At each end of a servo motor's magnet rotor we need a ring with two jobs: it stops the magnets from creeping off endways, and it gives the balancing machine something to drill.

It goes on a plain ground shaft seat of 14.03 mm and lies against a core 26 mm across; at the front end, a 17 mm shaft collar backs it. The magnets round that core reach from 13 to 16 mm radius, and the ring must not short-circuit their field. The rotor runs in a 33.5 mm bore. From the core's end there are 6.8 mm to the nearest fixed part.

The rotor weighs 0.4 kg, turns at 6,000 rpm and must meet G2.5. It warms to about 100 °C, and the ring may not loosen. Inertia counts, so keep it small. Two a motor, 20,000 a year.

G2.5 at 6,000 rpm allows 4 µm of offset, or 1.6 g mm on 0.4 kg. The ring must offer more correction than that in a few holes, and it must be non-magnetic. Bronze is both dense and non-magnetic, and a plain ring presses and sinters cheaply.

It is 30 mm across and 3 mm thick. That covers the magnets' ends from 13 to 15 mm radius and stays 1.75 mm clear of the bore. A flat-bottomed 4 mm hole, 2.5 mm deep and 12 mm from the axis, removes 0.23 g, or 2.8 g mm, and leaves a floor of 0.5 mm. The balancing machine needs a flat-ended cutter for it: a common drill's point is 1.2 mm long and would break through into the core.

The bore is sized to 13.98 mm, so the press is 0.05 mm. Bronze grows more than steel: over 80 K the fit loses 14 x 6e-6 x 80 = 0.007 mm. Not all of the other 0.043 mm grips. If the ring stayed elastic, the press would stretch its bore with about 170 MPa round the ring and push on it with about 110 MPa. For yielding the two add up, to 280 MPa, and sintered bronze yields at about 110 MPa. So the bore stretches for good by a part of the press, though at 0.4% it does not crack. Yielding starts at about 0.05 x 110 / 280 = 0.02 mm of press, and at least that much still springs back: about 0.01 mm is left hot, which holds a ring of 12 g. Both ends of the bore have a 0.3 mm chamfer, so the ring can go on either way round.

CAD program (CadQuery, mm):

```python
"""Balance ring. Non-magnetic end stop of the magnets, into which the balancing machine drills."""

import cadquery as cq

EDGE_BREAK = 0.3
CORE_SEAT_D = 14
BALANCE_RING = (30, 3)  # a flat-bottomed 4 mm hole 2.5 deep in its face takes off 2.8 g mm; G2.5 allows 1.6 in all
BALANCE_RING_BORE = CORE_SEAT_D - 0.02  # tighter than the cores, since hot bronze grows more than the shaft

# its holes differ from rotor to rotor and are left out
ring = (
    cq.Workplane("XY")
    .circle(BALANCE_RING[0] / 2)
    .circle(BALANCE_RING_BORE / 2)
    .extrude(BALANCE_RING[1])
    .edges("%CIRCLE")
    .edges(cq.selectors.RadiusNthSelector(0))
    .chamfer(EDGE_BREAK)
)

result = ring
```
